Turning a knob tilts a camera head. An M8 x 1.25 steel screw, held lengthwise, has to push and pull the lower end of a lever through this part.

- The lever is a steel box tube, 60 mm wide with 3 mm walls. Each side wall has a slot 18 mm wide and 20 mm long, which runs along the tube. Both are in line, with their middles 45.8 mm from the lever's pivot; the screw's axis passes 45 mm from it.
- The lever swings 15° each way, while the screw stays straight and passes through the middle of the tube.
- The tube hangs inside a mast whose inner walls are 96 mm apart. Nothing else can keep the part central.
- The screw is put in last, from outside, and can't be seen when it meets the thread.
- Force along the screw: 2.3 kN at worst.
- Play shows up as camera error; wear must be slow with little grease.

Yearly need: 120.

The part must turn in its slots as the lever swings and slide along them a little, so it is a round bar with a thread across its middle. It is turned from phosphor bronze, which runs well on both the steel screw and the slot edges.

The diameter is 17.92 mm, for 0.08 mm of play in the slots. The length is 92 mm: the mast's walls then keep it within 2 mm of centre, and no clips are needed. The M8 thread has a countersink of 10 mm on both sides, which leads the unseen screw in and lets the nut go in either way round.

About 16 mm of thread carries 2.3 kN at 12 MPa. Bending is harder on it. The walls hold it 28.5 mm either side of the screw, which makes 33 N m, or about 170 MPa beside the cross hole. Hard-drawn bronze bar, which yields above 250 MPa, stands that. Cast bar yields at about 170 MPa and must not be used.

CAD program (CadQuery, mm):

```python
"""Tilt nut."""

import cadquery as cq

NUT_D = 18
NUT_L = 92
NUT_MOUTH = 10

nut = (
    cq.Workplane("XY")
    .circle((NUT_D - 0.08) / 2)
    .extrude(NUT_L / 2, both=True)
    .faces("<Z or >Z")
    .edges()
    .chamfer(0.5)
)

# Cross hole along x, flared at both mouths
flare = NUT_MOUTH / 2 - 4
cross_hole = (
    cq.Workplane("XY")
    .polyline([
        (-NUT_D / 2, 0),
        (-NUT_D / 2, NUT_MOUTH / 2),
        (flare - NUT_D / 2, 4),
        (NUT_D / 2 - flare, 4),
        (NUT_D / 2, NUT_MOUTH / 2),
        (NUT_D / 2, 0),
    ])
    .close()
    .revolve(360, (0, 0, 0), (1, 0, 0))
)

result = nut.cut(cross_hole)
```
